Wanted: the long shaft that brings torque from a spur gear to the worm of a rotary table, 20 a year. Measure along its axis from the middle of the worm's mesh.

- Worm: its 70 mm body ends at 200 mm. From there a shank tapers 1:10 from 42 mm diameter to its tip at 260 mm, which has an M12 thread. This joint can be reached only from the gear's end.
- Two ball bearings 6012 (60 x 95 x 18), starting at 275 and 1,035 mm, in a 95 H7 tunnel.
- Shaft seal 55 x 72 x 8, from 1,112 to 1,120 mm.
- Gear: hub from 1,123 to 1,178 mm, bore 40 mm, key 12 x 8 x 45; then a locknut M35 x 1.5, 9 mm wide.

Peak torque is 110 N m x 3 = 330 N m, speed 667 rpm. When play is reset, worm, shaft and gear move up to 10 mm toward the gear's end. The worm's own bearings take all thrust.

A joint that can be reached only from the far end makes the shaft hollow. An M12 screw draws the worm's shank into a ground taper socket, and its 18 mm head and the key for it pass down a 20 mm bore. The socket leaves 4 mm free at both ends of the shank, so the taper seats before anything bottoms.

I use tempered 42CrMo4 bar, turned at the ends and gun drilled. The 66 mm body gives each bearing a 3 mm shoulder, and a circlip holds it from the other side. Both bearings therefore travel with the shaft and slide in the tunnel.

The diameters step down from 60 to 55 and 40 mm, so the second bearing, seal and gear go on from the gear's end. The seal's land is hardened and 57 mm long, which keeps the lip on it through the 10 mm of travel.

Counting only the 30 mm tube inside the key seat, torsion is 330,000 / 4,250 mm³ = 78 N/mm².

The model, in CadQuery:

```python
"""Drive shaft. Its origin is the middle of the worm's mesh; z runs along its axis toward the gear."""

from math import radians, tan
import cadquery as cq

CLEAR = {4: 4.5, 5: 5.5, 6: 6.6, 8: 9, 10: 11, 12: 13.5, 16: 17.5, 24: 26, 30: 33}  # ISO 273
KEY = {35: (10, 8, 5, 3.3), 40: (12, 8, 5, 3.3)}  # DIN 6885 by shaft: width, height, depth in shaft and in hub
SLIP = 0.02  # off the diameter of a shaft in its hub
SHARP = (0, 0)
BREAK = (0.5, 0.5)
EDGE = (1, 1)
LEAD_IN = (1, 3)
RELIEF, RELIEF_W = 0.5, 3  # undercut at a ground shoulder
CENTRE_HOLE = 10  # mouth of a 60 degree centre
WORM_ENDS = (-428, 260)
SHANK_D, SHANK_X, SHANK_TAPER, SHANK_GRIP = 42, 200, 1 / 10, 0.03
DRAW_SCREW = 12
DRAW_SEAT_X = 290
SHAFT_D, SHAFT_BORE, SHAFT_CENTRE, SHAFT_END_D, SHAFT_ENDS, SHAFT_KEY_X, SHAFT_KEY_L = 66, 20, 23, 40, (204, 1188), 1150, 45
BALL = (60, 95, 18)
BALLS_X = (275, 1035)
CIRCLIP = (57, 68, 2)  # DIN 471 for 60: groove, outside, thickness
CIRCLIPS_X = (BALLS_X[0] - CIRCLIP[2], BALLS_X[1] + BALL[2])
SHAFT_SEAL, SEAL_LAND_X, GEAR_X = (55, 72, 8), 1060, 1123
GEAR_NUT = (35, 1.5, 52, 9)  # locknut KMK7
GEAR_L = 55


def ring(r0, r1, z0, z1):
    return cq.Workplane("XY", origin=(0, 0, z0)).circle(r0).circle(r1).extrude(z1 - z0)


def profile(z0, *steps):
    """The outline (radius, z) of a shaft or bore from z0 on. Each step: diameter, up to z, and the chamfers at its start and end, if any."""
    points = []
    for d, z1, *edges in steps:
        first, last = edges or (SHARP, SHARP)
        points += [(d / 2 - first[0], z0), (d / 2, z0 + first[1]), (d / 2, z1 - last[1]), (d / 2 - last[0], z1)]
        z0 = z1
    return list(dict.fromkeys(points))


def centre_hole(z, way, mouth=CENTRE_HOLE, bore=0):
    """A 60 degree centre that goes in that way from z: the inner outline from its mouth to the bore behind it."""
    return [(mouth / 2, z), (bore / 2, z + way * (mouth - bore) / 2 / tan(radians(30)))][::way]


def undercut(d, z, way, depth=RELIEF, width=RELIEF_W):
    """A groove in the diameter d that runs that way from z: face diameter, root diameter, from z, to z."""
    return d, d - 2 * depth, *sorted((z, z + way * width))


def turned(outside, inside, grooves=()):
    """Revolves a piece between its outlines, and cuts its grooves."""
    piece = cq.Workplane("XZ").polyline([*outside, *reversed(inside)]).close().revolve(360, (0, 0, 0), (0, 1, 0))
    for d, root, z0, z1 in grooves:
        piece = piece.cut(ring(d / 2, root / 2, z0, z1))
    return piece


def key_seat(d, z, length):
    width, _, depth, _ = KEY[d]
    return cq.Workplane("YZ", origin=(d / 2 - depth, 0, z)).slot2D(length, width, 90).extrude(depth)


def shank_r(x):
    return (SHANK_D - (x - SHANK_X) * SHANK_TAPER) / 2


def drive_shaft_faces():
    """Outside: nose, bearing's seat, body, bearing's seat, seal land, gear's seat, locknut's thread. Inside: taper socket, the draw screw's seat, the way of its key."""
    (start, end), (nut, pitch, *_), gear_end = SHAFT_ENDS, GEAR_NUT, GEAR_X + GEAR_L
    shoulders, floor = (BALLS_X[0] + BALL[2], BALLS_X[1]), WORM_ENDS[1] + start - SHANK_X
    outside = profile(start, (BALL[0] - 1, CIRCLIPS_X[0] - 5, EDGE, SHARP), (BALL[0], shoulders[0], BREAK, SHARP), (SHAFT_D, shoulders[1], BREAK, BREAK),
                      (BALL[0], SEAL_LAND_X, SHARP, BREAK), (SHAFT_SEAL[0], GEAR_X, SHARP, LEAD_IN), (SHAFT_END_D - SLIP, gear_end - 2 * pitch, SHARP, BREAK), (nut, end, SHARP, EDGE))
    socket = [(shank_r(x) - SHANK_GRIP / 2, x) for x in (start + EDGE[1], floor)]
    inside = [(socket[0][0] + EDGE[0], start), *socket, *profile(floor, (CLEAR[DRAW_SCREW], DRAW_SEAT_X)), (SHAFT_BORE / 2, DRAW_SEAT_X),
              *centre_hole(end, -1, SHAFT_CENTRE, SHAFT_BORE)]
    clips = [(BALL[0], CIRCLIP[0], x - 0.05, x + CIRCLIP[2] + 0.05) for x in CIRCLIPS_X]
    grooves = [clips[0], undercut(BALL[0], shoulders[0], -1), undercut(BALL[0], shoulders[1], 1), clips[1],
               undercut(SHAFT_SEAL[0], SEAL_LAND_X, 1), undercut(SHAFT_END_D, GEAR_X, 1), undercut(nut, gear_end, -1, 1.25, 2 * pitch)]
    return outside, inside, grooves


result = turned(*drive_shaft_faces()).cut(key_seat(SHAFT_END_D, SHAFT_KEY_X, SHAFT_KEY_L))
```
